In a two-stage stacker mast this is the near upright of the moving stage, and the fork carriage runs in it. Heights count from its lower end. The carriage has two rollers on this side, 81.5 mm in diameter, 34 mm wide and 375 mm apart, each pressing fore or aft with up to 30 kN. Between their extremes they sweep from 0 to 1,731 mm, and a welded stop 12 mm high stands above that. Outside, two roller stubs with 16 mm spigots are welded on at heights of 48 and 263 mm, 88 mm behind the front. The rollers' inner faces lie 222 mm from the truck's middle, and the fixed upright begins at 277 mm. A plate under the lower end is held by two M8 screws. One more screw, M8x12, sits in the front flange at a height of 1,724 mm, 247 mm from the truck's middle. Build rate: 150 a year.

Two rollers with 30 kN each, 375 mm apart, bend the upright with 11.3 kN m and press its tracks with about 920 MPa. That asks for rolled mast profile rather than welded plate: a channel in 16MnCr5 with a certified yield of 450 MPa, sawn to 1,743 mm, which is the rollers' sweep plus the stop.

It is 110 mm deep with 14 mm walls, so the rollers have 82 mm and 0.5 mm of play. The 50 mm flanges carry the rollers' full width and leave 5 mm to the fixed upright. The section modulus is 70.8 cm³, so bending makes 160 MPa.

Machining is light. Two blind holes, 16 mm wide and 6 mm deep, locate the stubs' spigots for welding without breaking through to the carriage's side. Two M8 threads, 18 mm deep, enter the flanges' lower ends in the middle of their walls. One more M8 thread passes through the front flange near the top.

The part in CadQuery (millimetres):

```python
"""Near inner upright. Its lower end lies at z = 52, so heights above that end are z - 52. The front is at x = -55, and the web's outer face lies on y = 0."""

import cadquery as cq

OUTER_X = (34, 178)
INNER_X, INNER_Y, INNER_Z, INNER_WALL = (18, 128), (222, 272), (52, 1795), 14
MAST_ROLLERS_Z = (100, 315)
PITCH = {8: 1.25}


def channel(back, flange, wall, length):
    """A channel: its back lies on y = 0 and its flanges point to +y."""
    half = back / 2
    return (
        cq.Workplane("XY")
        .polyline([
            (-half, 0), (half, 0), (half, flange), (half - wall, flange),
            (half - wall, wall), (wall - half, wall), (wall - half, flange), (-half, flange),
        ])
        .close()
        .extrude(length)
    )


def drill_blind(plane, d, depth):
    """A hole that ends in the drill's point."""
    return (
        cq.Workplane(plane)
        .polyline([(0, 0), (d / 2, 0), (d / 2, depth), (0, depth + 0.3 * d)])
        .close()
        .revolve(360, (0, 0), (0, 1))
    )


def tap_blind(plane, m, depth):
    core = drill_blind(plane, round(m - PITCH[m], 1), depth + 3 * PITCH[m])
    thread = cq.Workplane(plane).rect(m / 2, depth, centered=False).revolve(360, (0, 0), (0, 1))
    return core.union(thread)


SPIGOT_D = 16
OUTER_MID, INNER_MID = sum(OUTER_X) / 2, sum(INNER_X) / 2
SHOE_SCREWS_X = (INNER_X[0] + INNER_WALL / 2, INNER_X[1] - INNER_WALL / 2)
INNER_MID_Y = sum(INNER_Y) / 2
HEAD_SCREWS = [(INNER_MID_Y, 1776)]


def make_near_inner_upright():
    part = channel(
        INNER_X[1] - INNER_X[0], INNER_Y[1] - INNER_Y[0], INNER_WALL, INNER_Z[1] - INNER_Z[0]
    ).translate((0, 0, INNER_Z[0]))

    spigot_hole = drill_blind("XY", SPIGOT_D, 6)
    for z in MAST_ROLLERS_Z:
        part = part.cut(spigot_hole.translate((OUTER_MID - INNER_MID, 0, z)))

    shoe_hole = tap_blind("XZ", 8, 18)
    for x in SHOE_SCREWS_X:
        part = part.cut(shoe_hole.translate((x - INNER_MID, INNER_Y[1] - INNER_MID_Y, INNER_Z[0])))

    head_holes = (
        cq.Workplane("YZ", origin=(INNER_X[0] - INNER_MID, 0, 0))
        .pushPoints([(INNER_Y[1] - y, z) for y, z in HEAD_SCREWS])
        .circle(8 / 2)
        .extrude(INNER_WALL)
    )
    return part.cut(head_holes)


result = make_near_inner_upright()
```
